A wafer robot's hand turns on a single bearing at the end of the forearm. The pulley round that bearing drives it. z = 0 is the bearing's underside, sizes in mm.

- Bearing: 41 across, 8 high. Its outer ring turns with the pulley and is clamped from above by the hand's flange.
- That flange is 63.46 across where it enters the pulley; its seat is at z 8, and its four M3 screws come from above on a 50.8 circle at 45 degrees, reaching down to z 0. Its brim guards the belt's upper edge.
- S5M belt, 9 wide, from z 6 to 15, driven by 25 teeth; the wrist needs twice the motor's torque, 4.2 N m at peak.
- A fixed foot 44 across ends at z -2.2.
- The forearm's wall is at 43 radius.
- 150 N may lean on the flange.

Yearly need: 300.

Twice the torque from 25 teeth means 50, which is 78.6 mm across the tips. That is wide enough for the bearing to sit inside the pulley, so the belt pulls only 6.5 mm above the bearing's middle. The pull is small: 4.2 / 0.0398 = 106 N.

From above, the pulley is two steps. A 63.5 mm recess centres the hand's flange, and under it a 41 mm seat takes the bearing. The seat is 7.7 mm deep for 8 mm of bearing, so the flange's screws clamp the outer ring. A lip of 36.5 mm bore holds it from below, 0.7 mm clear of the fixed foot. The M3 threads run right through.

The lower flange is 83 mm across, 1.5 mm from the forearm's wall. There is none above, since the brim does that.

It is turned from 6061 hollow bar so that seat and recess run true, then the teeth are milled and it is hard anodised against belt wear. Seat, recess and threads are masked for that: a coat of 0.05 mm narrows a bore by about as much, and the flange has only 0.04 mm of play in its recess.

The model, in CadQuery:

```python
"""Wrist pulley. It stands on its own underside, so the bearing's underside is at z = 1.5 here; heights such as 780 count from the robot's underside."""

from math import acos, atan2, cos, degrees, hypot, pi, radians, sin
import cadquery as cq

NIP = 0.3
BELT_PITCH = 5
BELT_LAND = 0.48
GROOVE_W, GROOVE_DEPTH, GROOVE_TIP, PULLEY_FACE = 3.25, 2.05, 0.45, 11  # zero-backlash grooves: the tooth bears on both flanks
FORE_BELT_Z = 786
WRIST_TEETH = 50
WRIST_BEARING, WRIST_BEARING_Z, WRIST_LIP = (25, 41, 8), 780, 36.5
WRIST_PULLEY_Z = 778.5
WRIST_PULLEY_FLANGE = 83
TOOL_FACE = 63.5
TOOL_PCD = 50.8
TOOL_Z = WRIST_BEARING_Z + WRIST_BEARING[2]
FLANGE_SCREW = 3


def polar(r, angle, x=0, y=0):
    return x + r * cos(radians(angle)), y + r * sin(radians(angle))


def chamfered(profile):
    """The corners (diameter, z) of a turned outline; a third number breaks that corner."""
    out = []
    for before, here, after in zip([profile[-1], *profile], profile, [*profile[1:], profile[0]]):
        for d, z, *_ in (before, after) if len(here) > 2 else (here,):
            share = here[2] / hypot((d - here[0]) / 2, z - here[1]) if len(here) > 2 else 0
            out.append((here[0] + (d - here[0]) * share, here[1] + (z - here[1]) * share))
    return out


def pitch_r(teeth):
    return teeth * BELT_PITCH / (2 * pi)


def tip_d(teeth):
    return round(2 * (pitch_r(teeth) - BELT_LAND), 2)


def groove_flank(teeth):
    """One side of the groove on +x: the bottom of the groove, where its round bottom meets the tip radius, the middle of the tip radius, and where it meets the rim."""
    rim, g = tip_d(teeth) / 2, GROOVE_W / 2
    c = rim - GROOVE_DEPTH + g
    angle = degrees(acos((c ** 2 + (rim - GROOVE_TIP) ** 2 - (g + GROOVE_TIP) ** 2) / (2 * c * (rim - GROOVE_TIP))))
    x, y = polar(rim - GROOVE_TIP, angle)
    flank = degrees(atan2(y, x - c))
    return (c - g, 0), polar(g, flank, c), polar(GROOVE_TIP, (flank - 180 + angle) / 2, x, y), polar(rim, angle)


def groove(teeth, z0, z1):
    bottom, (x0, y0), (xm, ym), (x1, y1) = groove_flank(teeth)
    return (
        cq.Workplane("XY", origin=(0, 0, z0))
        .moveTo(x0, -y0)
        .threePointArc(bottom, (x0, y0))
        .threePointArc((xm, ym), (x1, y1))
        .lineTo(x1 + 1, y1)
        .lineTo(x1 + 1, -y1)
        .lineTo(x1, -y1)
        .threePointArc((xm, -ym), (x0, -y0))
        .close()
        .extrude(z1 - z0)
    )


def standing(z0, *profile):
    return [(d, round(z - z0, 3), *edge) for d, z, *edge in profile]


FORE_TEETH_Z = FORE_BELT_Z - 1
FORE_TEETH_TOP = FORE_TEETH_Z + PULLEY_FACE
WRIST_PULLEY = standing(WRIST_PULLEY_Z, (WRIST_LIP, WRIST_PULLEY_Z), (64, WRIST_PULLEY_Z, 1), (64, FORE_TEETH_Z - 1.5), (WRIST_PULLEY_FLANGE, FORE_TEETH_Z - 1.5), (WRIST_PULLEY_FLANGE, FORE_TEETH_Z, 0.5), (tip_d(WRIST_TEETH), FORE_TEETH_Z),
                        (tip_d(WRIST_TEETH), FORE_TEETH_TOP, 0.3), (TOOL_FACE, FORE_TEETH_TOP, 0.5), (TOOL_FACE, TOOL_Z - NIP), (WRIST_BEARING[1], TOOL_Z - NIP, 0.3), (WRIST_BEARING[1], WRIST_BEARING_Z), (WRIST_LIP, WRIST_BEARING_Z))

body = (
    cq.Workplane("XZ")
    .polyline([(d / 2, z) for d, z in chamfered(WRIST_PULLEY)])
    .close()
    .revolve(360, (0, 0, 0), (0, 1, 0))
)

gap = groove(WRIST_TEETH, FORE_TEETH_Z - WRIST_PULLEY_Z, FORE_TEETH_TOP - WRIST_PULLEY_Z).val()
gaps = cq.Workplane("XY").polarArray(0, 0, 360, WRIST_TEETH).eachpoint(lambda loc: gap.moved(loc))

flange_screws = (
    cq.Workplane("XY", origin=(0, 0, -0.4))
    .polarArray(TOOL_PCD / 2, 45, 360, 4)
    .circle(FLANGE_SCREW / 2)
    .extrude(TOOL_Z - NIP - WRIST_PULLEY_Z + 0.8)
)

result = body.cut(gaps).cut(flange_screws)
```
